Two parallel box beams of a robot track, 200 mm high with 25 mm corner radii and 448 mm between their facing sides, must be tied together above each of five feet, which makes 750 ties a year. Each tie carries a 5 mm deck on its top, 6 mm below the beams' upper faces, and has 194 mm of height between that deck and the foot. Wheels running 100 mm outboard of the beams' axes press with up to 87 kN and try to roll a beam over.

The tie has to stop the beams rolling, so it works in bending in the vertical plane: 87 kN × 100 mm = 8.7 kNm if one tie takes it all. Height is what helps, and 194 mm is there.

I use S355 rectangular tube, 180 × 80 × 8, sawn square to 448 mm. Its section modulus is about 150 cm³, so the stress is near 58 MPa. The 180 mm height covers the whole flat side of the beams, which is 150 mm, and leaves 14 mm above the foot.

Welding all round both ends would seal the tube, and hot air would blow through the last of the weld. One 8 mm hole in the middle of the lower wall vents it, where it faces down and collects no dirt.

The model, in FreeCAD:

```python
"""Cross member."""

import FreeCAD as App
import Part
from FreeCAD import Vector

UP = Vector(0, 0, 1)
BEAM_W = 120
BEAM_X = 284
CROSS_W, CROSS_H, CROSS_WALL, CROSS_R = 80, 180, 8, 20
CROSS_L = 2 * BEAM_X - BEAM_W
# diameter, depth, along, spots
CROSS_HOLES = [(8, CROSS_WALL, UP, [Vector(0, 0, -CROSS_H / 2)])]  # vent


def rounded_bar(length, width, height, radius):
    """Makes a centred bar along X with rounded long edges."""
    bar = Part.makeBox(length, width, height, Vector(-length / 2, -width / 2, -height / 2))
    long_edges = [e for e in bar.Edges if e.BoundBox.XLength > length / 2]
    return bar.makeFillet(radius, long_edges)


def drill(shape, table):
    """Cuts a table of holes."""
    for d, depth, along, spots in table:
        for spot in spots:
            shape = shape.cut(Part.makeCylinder(d / 2, depth, spot, along))
    return shape


width = CROSS_W
height = CROSS_H
wall = CROSS_WALL
radius = CROSS_R
length = CROSS_L
holes = CROSS_HOLES

outer = rounded_bar(length, width, height, radius)
inner = rounded_bar(length, width - 2 * wall, height - 2 * wall, radius - wall)
piece = drill(outer.cut(inner), holes)

result = piece
Part.show(result)
```
